At least 55 L of clean water and detergent must be held by this tank, the middle body of a carpet extractor, under a second tank that adds 500 N of water. Measured from floor, centre line and front, it rests on a plane 300 up at the front, rising 5° rearward, and carries the upper tank on a parallel plane 237 above, which has ribs 110 wide and 30 deep at x = 0 and ±145. It swings forward on two M8-threaded pins 46 back and 284 up, between cheeks 346 apart; the motor's duct below reaches 379 up, between 413 and 543 back; a vacuum hose with a 50 mm cuff passes from 612 to 666 back, ahead of a 236 mm wide housing that starts 700 back. A loose cover with a 228 × 60 mm tray closes the filling point, a 10 mm hose fitting empties the tank, and 3,000 are made yearly. M6 screws hold the upper tank at x = ±171, 129 back, the housing at x = ±84, 500 up, and two cable clamps under this tank at x = -110, 174 and 493 back. The upper tank's 45 mm drain hose dips 6 mm below the upper plane at x = 224, 163 back, and the cover's cord is tied at x = 125, 129 back.

This tank is open to the air, so it sees mainly its water and the load from above. A 5 mm wall of rotationally moulded HDPE suits that, resists detergent and gives a seamless vessel.

Its shape follows its neighbours. A bay 55 mm deep in the underside clears the motor's duct by about 12 mm; a flat floor would hit it. A notch at the back is 100 mm wide for the hose and 254 for the housing. Grooves in the top take the upper tank's ribs with 4 mm of play at each side, so the two tanks nest.

A roll of 31 mm radius along the lower front edge ends at ±171, 2 mm inside each cheek. Its ends have 24 mm holes for welded-in threaded bosses. The filling opening is 230 × 62 mm, routed in the top near the front, where a bucket reaches it. The outlet is a 20 mm hole in the floor. Alone it would not empty the tank: the hollow roll hangs about 60 mm lower and would keep some 1.2 L. So the fitting's inner thread takes an elbow with a bent 10 mm EPDM hose, which runs forward into the roll; the strainer on its end opens 263 up, 5 mm above the roll's inner bottom. Only about 0.04 L lies below that. The diaphragm pump primes itself and draws the water up over the floor's edge; the elbow is sealed in its thread, or air would enter there. The strainer is at most 25 mm wide to fit the roll, and is open only underneath, so that it draws no air early. Elbow and hose go in through the filling opening.

The part in build123d (millimetres):

```python
"""Solution tank."""

from functools import cache
from math import cos, radians, sin
from build123d import *

BACK = (0, 1, 0)
RIGHT = (1, 0, 0)
LEFT = (-1, 0, 0)
SIDES = (1, -1)


def facing(origin, elevation):
    """A plane that looks forward, and up by the elevation."""
    return Plane(origin, RIGHT, (0, -cos(radians(elevation)), sin(radians(elevation))))


WALL = 5
RAKE, TANK_H = 5, 237
RIM = facing((0, 0, 300), 90 - RAKE)
SEAM = RIM.offset(TANK_H)
SIDE = [(267, -20), (279, 450), (271, 830)]  # x, y: the crowned flank
TAIL = [(714, 300), (756, 620), (755, 900)]  # y, z: the back of both tanks
BROW = [(1, 230), (34, 403), (63, 553), (106, 737), (145, 810), (201, 866), (286, 903), (447, 940), (700, 984)]
CROWN = {-300: (34, -14), 0: (0, 0), 300: (34, -14)}  # x: how far the brow falls back and down
SHOULDER = {  # x: y, z of the bevel between brow and flank
    170: [(-10, 220), (26, 400), (58, 550), (101, 729), (139, 798), (195, 858), (280, 900), (450, 947), (720, 1004)],
    230: [(56, 220), (86, 400), (112, 550), (155, 735), (188, 802), (235, 848), (305, 877), (450, 906), (720, 955)],
    290: [(149, 220), (171, 400), (186, 550), (229, 742), (253, 800), (288, 828), (340, 843), (450, 862), (720, 918)]}
CREASE_R, CORNER_R, NOTCH_R, EDGE_R = 20, 26, 16, 8
BLEND_R = 13  # rounds the upper tank's ribs, and the bottoms of the grooves that take them
KEELS = Plane(SEAM.origin, LEFT, -SEAM.z_dir)  # ribs that stiffen the recovery tank's floor and nest in the solution tank
KEEL_RUNS, KEEL_SIZE = [(-145, 260, 690), (0, 235, 575), (145, 260, 690)], (110, 30)  # x, from, to; width, height
NOTCH_X, NOTCH_Y, SHAFT_X = 127, 700, 50  # room for the control housing, and for the hose before it
HINGE = RIM.location * Pos(0, 44, -20)
PIVOT = HINGE.position
ROLL_X = 171
ROLL_R = 31
RISER_Y = 612
CHANNEL_X = (200, 247)  # x: the upper tank's channel for its drain hose; the scoop below starts at the same inner side
BIB = facing((0, 95, 546), 10)  # floor of the U-shaped recess
BIB_R, SCOOP_X = 900, 254
BAY_H = 55  # room for the motors
WELL_X = 84
WELL_Y = 718
WELL_ZS = (500, 680)
MOUTH = (230, 62, 16)  # length, width and corner of the fill opening
MOUTH_Y = 168


def mirrored(points):
    return points + [(-x, y) for x, y in reversed(points)]


def on(point, normal):
    return Plane(point, z_dir=normal).location


PINS = [on(PIVOT + (side * ROLL_X, 0, 0), (side, 0, 0)) for side in SIDES]
TANK_CLAMPS = [RIM.location * Pos(-110, y, z) * Rot(X=180) for y, z in ((175, 0), (500, BAY_H))]
OUTLET = RIM.location * Pos(85, MOUTH_Y) * Rot(X=180)  # a hose inside the tank leads from its fitting down into the roll
TIES = [SEAM.location * Pos(side * 171, 150) * Rot(X=180) for side in SIDES]
TETHER = (SEAM.location * Pos(70, MOUTH_Y), SEAM.location * Pos(125, 150))
WELLS = [on((side * WELL_X, WELL_Y, z), BACK) for z in WELL_ZS for side in SIDES]
ANCHORS = [well * Pos(Z=NOTCH_Y - WELL_Y) for well in WELLS]
M6_SEAT = 10
M8_SEAT = 12
SOLUTION_M6 = ANCHORS[:2] + TANK_CLAMPS
TIE_HOLE = 8
SOLUTION_HOLES = [(PINS, 2 * M8_SEAT, 8), (SOLUTION_M6, 2 * M6_SEAT, 8), ([OUTLET], 20, 8), ([tie * Rot(X=180) for tie in TIES], TIE_HOLE, 8), ([TETHER[1]], 4, 8)]


def creases(shape, where=lambda p: True):
    """The sharp edges whose middle passes the test."""
    faces = {}
    for face in shape.faces():
        for edge in face.edges():
            faces.setdefault(edge, []).append(face)
    return ShapeList(e for e, f in faces.items()
                     if len(f) == 2 and where(e @ 0.5) and f[0].normal_at(e @ 0.5).get_angle(f[1].normal_at(e @ 0.5)) > 10)


def above(plane, point):
    return plane.to_local_coords(point).Z


def outline(plane, points, radii=0):
    with BuildSketch(plane) as sketch:
        with BuildLine():
            FilletPolyline(*points, radius=radii, close=True) if radii else Polyline(*points, close=True)
        make_face()
    return sketch.sketch.face()


def across(points, x0, x1, radii=0, edge=0):
    """A side view (y, z) drawn out from x0 to x1, its rims rounded by edge."""
    with BuildPart() as part:
        extrude(outline(Plane.YZ.offset(x0), points, radii), x1 - x0, dir=RIGHT)
        if edge:
            fillet(part.faces().filter_by(Plane.YZ).edges(), edge)
    return part.part


def pocket(plane, floor, mouth, depth, radius, crown=0):
    """A flared recess. Floor and mouth: width, from, to, corner radius. The floor may be crowned."""
    with BuildPart() as part:
        for (width, start, end, corner), height in ((floor, 0), (mouth, depth)):
            with BuildSketch(plane.offset(height)), Locations((0, (start + end) / 2)):
                RectangleRounded(width, end - start, corner)
        loft()
        if crown:
            add(plane * Solid.make_cylinder(crown, 1000, Plane((0, -500, 15 - crown), RIGHT, BACK)), mode=Mode.SUBTRACT)
        split(bisect_by=Plane.YZ)
        fillet(creases(part, lambda p: p.X > 1 and above(plane, p) < depth / 2), radius)
        mirror(about=Plane.YZ)
    return part.part


def inset(solid, wall):
    return solid.solid().offset_3d(None, -wall)


def rib(x, curve, corners):
    with BuildSketch(Plane.YZ.offset(x)) as sketch:
        with BuildLine():
            Spline(*curve)
            Polyline(curve[-1], *corners, curve[0])
        make_face()
    return sketch.sketch.face()


@cache
def hull():
    """The skin that both tanks share."""
    with BuildPart() as part:
        loft([rib(x, [(y + back, z + down) for y, z in BROW], [(900, 1000), (900, 200)]) for x, (back, down) in CROWN.items()])
        with BuildSketch():
            with BuildLine():
                flank = ThreePointArc(*SIDE)
                Polyline(flank @ 0, (0, SIDE[0][1]))
                Polyline(flank @ 1, (0, SIDE[2][1]))
                mirror(about=Plane.YZ)
            make_face()
        extrude(amount=1100, mode=Mode.INTERSECT)
        for side in SIDES:
            loft([rib(side * x, curve, [(720, 1100), (-100, 1100), (-100, 220)]) for x, curve in SHOULDER.items()], mode=Mode.SUBTRACT)
        with BuildSketch(Plane.YZ):
            with BuildLine():
                ThreePointArc(*TAIL)
                Polyline(TAIL[2], (TAIL[2][0], 1100), (950, 1100), (950, 150), (TAIL[0][0], 150), TAIL[0])
            make_face()
        extrude(amount=300, both=True, mode=Mode.SUBTRACT)
    return part.part


def notch(front):
    steps = mirrored([(SHAFT_X, front), (SHAFT_X, NOTCH_Y), (NOTCH_X, NOTCH_Y), (NOTCH_X, 900)])
    return Solid.extrude(outline(Plane.XY, steps, NOTCH_R), (0, 0, 1100))


def keels(part, plane, runs, width, height, play=0, mode=Mode.ADD):
    """Ribs, or their grooves, on the side that the plane looks to."""
    with BuildPart(mode=Mode.PRIVATE) as ribs:
        with BuildSketch(plane):
            for x, start, end in runs:
                with Locations((x, (start + end) / 2)):
                    SlotOverall(end - start + 2 * play, width + 2 * play, rotation=90)
        extrude(amount=height + play / 2, taper=40)
        fillet(creases(ribs, lambda p: above(plane, p) > 1), BLEND_R)
    add(ribs.part, mode=mode)
    fillet(creases(part, lambda p: abs(above(plane, p)) < 0.1), 8)


def round_uprights(part, low, high):
    """Rounds the creases and back corners of a tank."""
    upright = creases(part, lambda p: above(low, p) > 1 and above(high, p) < -1).filter_by(lambda e: e.length > 200)
    fillet(upright.filter_by(lambda e: (e @ 0.5).Y < 400), CREASE_R)
    for radius, beyond in ((CORNER_R, 200), (NOTCH_R, 100)):
        fillet(creases(part, lambda p: above(low, p) > 1 and above(high, p) < -1 and p.Y > 720 and abs(p.X) > beyond), radius)


@cache
def solution_form():
    between = lambda p: above(RIM, p) > 1 and above(SEAM, p) < -1
    with BuildPart() as part:
        add(hull())
        split(bisect_by=RIM)
        split(bisect_by=SEAM, keep=Keep.BOTTOM)
        add(notch(RISER_Y - 32), mode=Mode.SUBTRACT)
        round_uprights(part, RIM, SEAM)
        add(pocket(BIB.offset(-15), (292, -176, 200, 72), (328, -220, 220, 84), 60, 6, BIB_R), mode=Mode.SUBTRACT)
        fillet(creases(part, between), 12)
        add(SEAM * across([(0, -30), (235, -30), (300, 80), (0, 80)], CHANNEL_X[0], SCOOP_X, [24, 40, 24, 24], 22), mode=Mode.SUBTRACT)  # scoop under the drain hose
        fillet(creases(part, between), 9.5)
        for side in SIDES:  # the chin falls back at both corners to clear the cheeks
            split(bisect_by=Plane(RIM.from_local_coords((side * ROLL_X, 36, 0)), z_dir=RIM.y_dir - Vector(side * 0.7, 0, 0)))
        fillet(creases(part, lambda p: not between(p)), 7)
        add(pocket(Plane(RIM.offset(BAY_H).origin, LEFT, -RIM.z_dir), (360, 250, 552, 40), (400, 230, 558, 50), 66, 10), mode=Mode.SUBTRACT)
        fillet(creases(part).sort_by(Axis.Y)[0], EDGE_R)
        keels(part, KEELS, KEEL_RUNS, *KEEL_SIZE, 4, Mode.SUBTRACT)
        roll = [(-48, -ROLL_R), (ROLL_R + 3, -ROLL_R), (ROLL_R + 3, 58), (-7, 58)]
        add(HINGE * across(roll, -ROLL_X, ROLL_X, [ROLL_R, ROLL_R, 10, 10], 7))
    return part.part


def hollow(form, holes, core=None, trims=None, opening=None):
    """A rotational moulding: one even wall inside its form, drilled and routed."""
    with BuildPart() as part:
        add(form)
        if trims:
            add(trims(), mode=Mode.SUBTRACT)
        with BuildPart(mode=Mode.SUBTRACT):
            add(core or inset(form, WALL))
            if trims:
                add(trims(WALL), mode=Mode.SUBTRACT)
        drills = [place * Pos(Z=-depth) * Solid.make_cylinder(d / 2, depth + 0.5) for places, d, depth in holes for place in places]
        add(drills + ([opening] if opening else []), mode=Mode.SUBTRACT, clean=False)
    return part.part


with BuildPart() as mouth:
    with BuildSketch(SEAM), Locations((0, MOUTH_Y)):
        RectangleRounded(*MOUTH)
    extrude(amount=WALL + 2, both=True)

result = hollow(solution_form(), SOLUTION_HOLES, opening=mouth.part)
```
